- A firm collar at the mouth of a wrench handle's soft grip. It keeps the grip's end in shape and holds the handle's layers together there.
- Datum: the collar's end face toward the wrench's head. From there the steel shank runs straight, 17 mm wide and 9.1 mm thick, with edges rounded by 0.4 mm. It consists of two plates with a plastic filler between them.
- The soft grip is moulded over the collar from 6 mm behind the datum, and the two are pushed on the shank together, from its tip.
- The first 6 mm stay in view and touch the hand.
- Squeezes of 200 N on the grip, oil, and drops on concrete.
- 50,000 a year.

Sleeve and grip have to become one piece, so the material follows from the bond: PP, which takes an overmoulded TPE well and doesn't mind oil. It is also tough enough for drops.

The wall is 1.35 mm, and about 1 mm at the rounded long edges. The sleeve is 12 mm long: 6 mm in view and 6 mm under the grip, for the bond. It wraps plates and filler together. Its socket is 0.15 mm tight on each side. A socket 0.04 mm tight wouldn't be sure to hold it: that makes 0.08 mm across, while the moulding varies by about 0.1 mm either way and the two plates together by about as much. The 0.3 mm across that it has outlast both, and stretch the short sides by 3.4%, which PP bears without splitting.

The long outer edges are rounded by 2 mm and the mouth by 0.5 mm, for the hand. One degree of draft on the sides helps it out of the mould.

The part in OpenSCAD (millimetres):

```openscad
/*
Outer sleeve.

The origin is the middle of the wrench's opening, at half the handle's thickness.
The sleeve's end face toward the head lies at Y = -61, and the shank runs on toward -Y.
*/

$fn = 96;

plate_t = 2.5;
inner_t = 3.9;
play = 0.1;
gap = inner_t + 2 * play;
face_z = gap / 2 + plate_t;
outer_mouth = -61;
outer_shank = [-29.5, -12.5];  // X of its two sides, parallel along the sleeve
lip_r = 0.5;
draft_angle = 1;
sleeve_wall = 1.2;
sleeve_edge = 2;
sleeve_l = 12;  // the hard sleeve runs on under the grip's mouth
sleeve_tight = 0.15;  // each side, on the steel; outlasts the spread of moulding and plates
eps = 0.01;

shank_w = outer_shank[1] - outer_shank[0];
shank_x = (outer_shank[0] + outer_shank[1]) / 2;
thickness = 2 * face_z;

// The shank's section grown by a wall all round, drafted from the middle, with rounded edges.
module section(wall, edge, inset = 0) {
    w = shank_w / 2 + wall;
    h = thickness / 2 + wall;
    top_w = w - h * tan(draft_angle);
    offset(r = edge - inset)
        offset(delta = -edge)
            polygon([[w, 0], [top_w, h], [-top_w, h], [-w, 0], [-top_w, -h], [top_w, -h]]);
}

// Stands on z = 0, with a rounded lip at its upper end.
module collar() {
    hull()
        for (a = [0 : 360 / $fn : 90])
            linear_extrude(sleeve_l - lip_r * (1 - sin(a)))
                section(sleeve_wall, sleeve_edge, lip_r * (1 - cos(a)));
}

module socket(tight) {
    translate([0, 0, -eps])
        linear_extrude(sleeve_l + 2 * eps)
            square([shank_w - 2 * tight, thickness - 2 * tight], center = true);
}

translate([shank_x, outer_mouth - sleeve_l, 0])
    rotate([-90, 0, 0])
        difference() {
            collar();
            socket(sleeve_tight);
        }
```
